This deck joins the two rails of a small toy car and sets its motor to the gearbox. Datum: midway between axles and rails; x towards the gearbox.

- Rails: 10 mm wide, centred at y = ±33.5; 2.6 mm screws at x = -45 and 15.
- Motor clamp, from above: 2 mm pegs, 1.4 mm long, at (-6, 7.7) and (16.5, 7.7); 2.6 mm screws at x = 4 and 14, y = -20.5 and 12.3.
- Two posts with M3 screws at (-0.4, 22.3) and (14.6, 22.3); they place a gear gate.
- Battery box, 90 g, on tapes covering x = -51 to -17, y = ±8 to ±20. It is pushed sideways with 15 N.
- Gearbox plate: starts at x = 22.7. Its tab, y = -28.5 to -27, reaches back to x = 19.7 through the deck's level. It must fix the deck in y within 0.1 mm either way.
- Indoors; 10,000 a year.

Everything here is a position in one plane, so a flat plate does the job. I mould it in ABS, 1.5 mm thick; edges that low leave the mould without draft. A steel-rule die costs far less than a mould, but holds only about ±0.25 mm, so the notch would have to be milled and all twelve holes drilled afterwards. At a minute a deck that is 167 hours a year, which costs more than a plain mould. The thickness just takes the 1.4 mm pegs.

The outline is 75 × 77 mm: it reaches across both rails, supports the tapes fully and stops at x = 22.5, 0.2 mm short of the gearbox.

The notch matters most. It is 1.65 mm wide for the 1.5 mm tab, so the deck can shift only 0.075 mm either way; moulded to +0/-0.05 mm, it allows 0.1 mm at most, even on a tab 0.05 mm thin. It runs back to x = 19.2, so the tab does not touch bottom, and its mouth is rounded to find the tab.

The two peg holes are 2.1 mm, since they carry that accuracy on to the motor. Tapping screws pass through 3.0 mm holes. The M3 screws have closer ones, 3.1 mm, because they place the gate.

The part in CadQuery (millimetres):

```python
"""Deck."""

import cadquery as cq

INSIDE_R = 0.5
RAIL_W = 10
RAIL_Y = 33.5
HOLE_PITCH = 5
RAIL_INNER = RAIL_Y - RAIL_W / 2
RAIL_OUTER = RAIL_Y + RAIL_W / 2
TAPPING_CLEAR = 3
M3_CLEAR = 3.1  # close, since these screws set the gate to the deck
SHEET = 1.5
CORNER = 2
DECK_X0, DECK_X1 = -52.5, 22.5
DECK_SCREWS = [(x, y) for x in (-45, 15) for y in (-RAIL_Y, RAIL_Y)]
TAB = (3, 5)  # length and height: on the gearbox plate, it keys the deck, and so the motor, to the gearbox
TAB_PLAY = 0.15
MOTOR_Y = -4.1
CLAMP_HOLE_X = [-1 + HOLE_PITCH * k for k in range(4)]
CLAMP_HOLE_Y = 16.4
CLAMP_SCREWS = [(x, MOTOR_Y + y) for x in CLAMP_HOLE_X[1::2] for y in (-CLAMP_HOLE_Y, CLAMP_HOLE_Y)]
PEG_X, PEG_Y = (-6, 16.5), 11.8
PEG_HOLE = 2.1
PLATE_X0 = 22.7
BOX_Y0 = -RAIL_INNER + SHEET  # inner face of the gearbox plate
POST_Y = 22.3
POSTS_AT = [(-0.4, POST_Y), (14.6, POST_Y)]

# notch for the gearbox plate's tab
notch = (
    cq.Workplane("XY")
    .center(PLATE_X0, BOX_Y0 - SHEET / 2)
    .rect(2 * (TAB[0] + INSIDE_R), SHEET + TAB_PLAY)
    .extrude(SHEET)
    .edges("|Z")
    .fillet(INSIDE_R)
)

deck = (
    cq.Workplane("XY")
    .center((DECK_X0 + DECK_X1) / 2, 0)
    .rect(DECK_X1 - DECK_X0, 2 * RAIL_OUTER)
    .extrude(SHEET)
    .edges("|Z")
    .fillet(CORNER)
    .cut(notch)
)
deck = (
    deck.edges("|Z")
    .edges(">X")
    .filter(lambda e: abs(e.Center().y) < RAIL_Y)
    .fillet(INSIDE_R)
)
deck = (
    deck.faces(">Z")
    .workplane(origin=(0, 0, SHEET))
    .pushPoints(DECK_SCREWS + CLAMP_SCREWS)
    .hole(TAPPING_CLEAR)
    .pushPoints(POSTS_AT)
    .hole(M3_CLEAR)
    .pushPoints([(x, MOTOR_Y + PEG_Y) for x in PEG_X])
    .hole(PEG_HOLE)
)

result = deck
```
